- Job: close the inboard end of a rover wheel's motor tube against salt dust and water, and let the motor's 6 mm lead out.
- Datum: the tube's end face. The tube is 58 mm outside and 53 mm inside.
- A fixed collar lies in the tube, its face 2.5 mm in from the datum. It has a 38 mm bore and three M3 threads on a 44 mm circle.
- The lead leaves level, on the tube's axis, through a bought gland with a 7 mm long M12 x 1.5 thread.
- The motor's rear end is 17 mm in from the datum, and the lead must bend in the space between.
- Load: tugs on the lead only.
- It must come off for service with hand tools.
- Six a year.

Everything here is round and concentric, so the cap is turned from 6061 bar and only its three screw holes are drilled in a jig.

A 3 mm flange covers the tube's end. Behind it a 50.7 mm spigot, 2.5 mm long, reaches the collar, so the screws clamp metal on metal. The spigot also makes the seal's groove: a 1.5 mm O-ring lies between it and the 53 mm bore, in a gap of 1.15 mm, and is squeezed by 23%. No groove has to be cut in the tube.

The O-ring doesn't guard the screw holes, though. They lie inside it, on the 44 mm circle, and are 3.4 mm wide for a 3 mm screw, so water that creeps under a bare head would get between cap and collar and on to the motor. A bonded sealing washer M3 therefore goes under each of the three heads. It is 1 mm thick, and with it a screw M3 x 12 reaches 5.5 mm into the collar.

A last step of 37.9 mm, 1.5 mm long, centres the cap in the collar. Flange, spigot and step add up to 7 mm, just the length of the gland's thread, so the middle is tapped right through. That leaves 13 mm before the motor for the lead.

The part in CadQuery (millimetres):

```python
"""Motor cap."""

import cadquery as cq

CLEAR = {3: 3.4, 4: 4.5, 5: 5.5, 6: 6.6}
LEAD_IN = 0.4
TUBE_D = 58
CAP_T = 3
CAP_CIRCLE = 44
CAP_SPIGOT = (50.7, 2.5)
CAP_PILOT = 1.5
COLLAR_BORE = 38
COLLAR_PLAY = 0.1
GLAND_THREAD = (12, 1.5, 7)

cap = (
    cq.Workplane("XY", origin=(0, 0, -CAP_T))
    .circle(TUBE_D / 2)
    .extrude(CAP_T)
    .edges("%CIRCLE")
    .chamfer(LEAD_IN)
    .faces(">Z")
    .workplane()
    .circle(CAP_SPIGOT[0] / 2)
    .extrude(CAP_SPIGOT[1])
    .faces(">Z")
    .edges()
    .chamfer(LEAD_IN)
    .faces(">Z")
    .workplane()
    .circle((COLLAR_BORE - COLLAR_PLAY) / 2)
    .extrude(CAP_PILOT)
    .faces(">Z")
    .edges()
    .chamfer(LEAD_IN)
)
cap = (
    cap.faces(">Z")
    .workplane()
    .hole(GLAND_THREAD[0])
    .edges("%CIRCLE")
    .edges(cq.selectors.RadiusNthSelector(0))
    .chamfer(LEAD_IN)
)
cap = (
    cap.faces(">Z")
    .workplane()
    .polarArray(CAP_CIRCLE / 2, 30, 360, 3)
    .hole(CLEAR[3])  # inside the O-ring: a bonded sealing washer goes under each head
)

result = cap
```
